500 a year of a small piece that holds a carbon propeller on its motor.

The propeller's hub is 24 mm across and 7 mm thick. It sits on the motor's face round a 4 mm pilot that stands 2 mm proud of the hub. Two M3 threads in the motor, 12 mm apart across the axis, take countersunk screws through the hub. Screw heads pressed straight onto the carbon would crush it.

Loads are 50 N of thrust, which on the lift motors pulls the propeller off its seat, and 1.2 N·m of torque, at up to 7,000 rpm. Nothing may stand above the piece's outer face, and it must not upset the balance. Crews take it off and refit it outdoors, from -30 to +40 °C.

At 7,000 rpm the piece should be round and true, so I turn it from 6061-T6 bar and drill and countersink the two screw holes in a jig.

It is 21 mm across, just inside the 24 mm hub, and presses on about 315 mm² of carbon. Two bare M3 heads would press on about 16 mm² each.

The thickness is 2.5 mm. A countersink for an M3 head takes 1.8 mm of that and leaves 0.7 mm under it. It also covers the pilot, which stands 2 mm proud and so ends 0.5 mm below the outer face. The centre hole is 4.2 mm, so the plate centres on the pilot and stays in balance.

The torque, if the screws alone carried it, would be 1.2 N·m / 12 mm = 100 N on each, which is little for M3. A 0.4 mm chamfer takes the sharp edge off for cold hands.

The part in FreeCAD (millimetres):

```python
"""Hub plate."""

import FreeCAD as App
import Part
from FreeCAD import Vector

PROP_SCREWS = 12
PROP_PILOT = 4
HUB_PLATE = (21, 2.5)

plate = Part.makeCylinder(HUB_PLATE[0] / 2, HUB_PLATE[1])
top_edges = [e for e in plate.Edges if abs(e.CenterOfMass.z - HUB_PLATE[1]) < 1e-4]
plate = plate.makeChamfer(0.4, top_edges)
plate = plate.cut(Part.makeCylinder(PROP_PILOT / 2 + 0.1, HUB_PLATE[1] + 2, Vector(0, 0, -1)))

for y in (-PROP_SCREWS / 2, PROP_SCREWS / 2):
    plate = plate.cut(Part.makeCylinder(1.6, HUB_PLATE[1] + 2, Vector(0, y, -1)))
    # 90 degree countersink: as deep as its radius
    plate = plate.cut(Part.makeCone(0, 3.36, 3.36, Vector(0, y, HUB_PLATE[1] - 3.36)))

result = plate
Part.show(result)
```
